Two of the four rotors on a 100 g indoor quadcopter turn clockwise, seen from above. Each lifts 25 g in hover.

- Shaft: 1.0 mm, plain, standing 6.5 mm out of the motor's top face. The propeller is pushed on and pulled off by hand, and must not slip or fly off.
- Drive: about 18,000 rpm in hover and 21,000 at most; 1.6 mN m rated, 2.0 peak.
- Room: the next rotor's axis is 90 mm away. A canopy stands 40 mm from the axis. The shell's roof lies 2.5 mm below the motor's top face, and the motor's bearing projects 0.3 mm above that face.
- It hits walls and desks, and pupils' hands are near.
- 6,000 a year.

Polypropylene bends where a stiffer plastic snaps, and it fills thin blades, so the propeller is injection moulded in it. The two blades span 65 mm, which leaves 25 mm to an equal neighbour. Their angle falls from 32 degrees at the root to 15 at the tip, for about 48 mm of pitch. The widest chord is about 8.2 mm. Measured along the axis, edges are 0.45 mm thick, and the middle thins from 1.3 mm at the root to 0.75 at the tip. Square to the tilted blade, that is 0.38 mm at the root to 0.43 at the tip for the edges, and 1.1 down to 0.72 for the middle.

At 21,000 rpm a blade of about 0.13 g, centred near 16 mm, pulls with some 10 N. Over about 4.5 mm² at the root that is roughly 2 MPa.

The hub is 4.6 mm wide. Its blind bore is 5.5 deep and 1.06 wide, with three flats that the shaft crushes by 0.045 mm each. They give grip without a tight full bore. A flared mouth starts the shaft. With the shaft at the bore's end, the hub runs 1 mm above the motor's face.

The model, in CadQuery:

```python
"""Propeller CW.

The origin is on the axis at the hub's underside, 1 mm above the motor's top face; z points up.
MOTOR_TOP and PROP_Z are heights above the floor on which the craft stands.
"""

from math import cos, radians, sin
import cadquery as cq

SIDES = (1, -1)
SHAFT_OUT = 6.5
MOTOR_TOP = 35
PROP_Z, PROP_HUB_D, PROP_HUB_H, PROP_DOME = 36, 4.6, 6.8, 4.3
PROP_TOP_D = 1.8  # the flat where the sprue is cut off
PROP_BORE, PROP_GRIP = 1.06, 0.91  # three flats in the bore are crushed by the 1 mm shaft
BLADE_EDGE, BLADE_CAMBER = 0.45, 0.03  # the thinnest blades that fill in clarified PP; edge and thickness are measured along z
BLADE = [  # radius, chord, blade angle, thickness, trailing edge behind the axis
    (1.2, 3.2, 32, 1.3, 1.4), (4, 5.6, 32, 1.2, 2.6), (8, 7.7, 31, 1.05, 3.6), (12, 8.2, 28, 1, 3.7),
    (17, 7.8, 23, 0.95, 3.3), (22, 6.8, 19, 0.9, 2.9), (27, 5.4, 16, 0.85, 2.6), (31, 4, 15, 0.8, 2.3),
    (32.5, 2.6, 15, 0.75, 2.1)]  # about 48 mm pitch


def blade_line(row, hand):
    """Trailing edge, crown and leading edge of a blade's mean line; hand 1 turns anticlockwise."""
    _, chord, angle, _, behind = row
    run, rise = chord * cos(radians(angle)), chord * sin(radians(angle))
    return [(hand * (part * run - behind), BLADE_EDGE + part * rise + crown * chord)
            for part, crown in ((0, 0), (0.5, BLADE_CAMBER), (1, 0))]


def blade_section(row, hand):
    line = blade_line(row, hand)
    halves = [t / 2 for t in (BLADE_EDGE, row[3], BLADE_EDGE)]
    upper, lower = [[(y, z + half * side) for (y, z), half in zip(line, halves)] for side in SIDES]
    return (
        cq.Workplane("YZ", origin=(row[0], 0, 0))
        .spline(upper)
        .lineTo(*lower[2])
        .spline([lower[1], lower[0]], includeCurrent=True)
        .close()
        .val()
    )


hand = -1

r, shoulder = PROP_HUB_D / 2, PROP_HUB_H - PROP_DOME
blade = cq.Workplane(obj=cq.Solid.makeLoft([blade_section(row, hand) for row in BLADE]))
hub = (
    cq.Workplane("XZ")
    .lineTo(r, 0)
    .lineTo(r, shoulder)
    .bezier([(r, PROP_HUB_H - 1), (PROP_TOP_D / 2, PROP_HUB_H)], includeCurrent=True)
    .lineTo(0, PROP_HUB_H)
    .close()
    .revolve(360, (0, 0), (0, 1))
)

depth = MOTOR_TOP + SHAFT_OUT - PROP_Z
bore = (
    cq.Workplane()
    .circle(PROP_BORE / 2)
    .extrude(depth)
    .intersect(cq.Workplane().polygon(3, 2 * PROP_GRIP).extrude(depth))
)
lead_in = cq.Workplane(obj=cq.Solid.makeCone(PROP_BORE / 2 + 0.3, PROP_GRIP / 2 - 0.05, 0.4))

result = (
    hub
    .union(blade)
    .union(blade.rotate((0, 0, 0), (0, 0, 1), 180))
    .cut(bore)
    .cut(lead_in)
)
```
